A cleaning head rises and sinks under a robot's deck. One post, closely guided, already keeps it upright. This second post, 124 mm to the side, only has to keep the head from turning about the first.

- Datum: the head's flat top, where the post stands. An M5 screw, 10 mm long, comes up through the head's 4 mm roof.
- Two plain bushes of 10.04 mm bore are fixed in the deck, from 28 to 37 mm and from 86 to 95 mm above the datum with the head at work.
- The spacing of posts and bushes may be wrong by 0.4 mm, and the head mustn't jam.
- The head rises by 26 mm. It may sink by 3 mm and must then be held, by a DIN 6799 clip for an 8 mm groove.
- Side load: 30 N.
- Splashes of detergent, no lubrication.
- 4,000 a year.

Two close-fitting posts would bind as soon as their spacing is off. This one is therefore deliberately thin: 9.16 mm in a 10.04 mm bush, which leaves 0.44 mm each way for the error. The price is that the head can turn by about 0.44/124, or 0.2 degrees. Much thinner isn't possible, since the clip needs a shaft of at least 9 mm.

The groove starts 98 mm up, 3 mm above the upper bush, so the clip lands there when the head has sunk as far as it may. The post ends at 102 mm with a chamfer that finds the bushes at assembly.

At the foot an M5 thread takes the screw. With the head sunk, 30 N acts 31 mm up, and 30 × 31/69 = 13 MPa round the thread.

It is turned from 303 bar, which needs no coating in the wet, and ground so that it slides dry in the bushes.

CAD program (CadQuery, mm):

```python
"""Follower post."""

import cadquery as cq

DECK_Z = 186
HOOD_Z = 92
FOLLOWER_D = 9.2
HEAD_SINK = 3

POST_GROOVE = DECK_Z + 1 + HEAD_SINK - HOOD_Z  # the head may sink into its brush, or a hollow of the floor
POST_L = POST_GROOVE + 4
d = FOLLOWER_D

r = d / 2 - 0.02
profile = [(0, 0), (r, 0), (r, POST_GROOVE), (4, POST_GROOVE), (4, POST_GROOVE + 1.1), (r, POST_GROOVE + 1.1), (r, POST_L - 0.8), (r - 0.8, POST_L), (0, POST_L)]
rod = (
    cq.Workplane("XZ")
    .polyline(profile)
    .close()
    .revolve(360, (0, 0), (0, 1))
    .faces("<Z")
    .workplane(origin=(0, 0, 0))
    .hole(5, 10)
)

result = rod
```
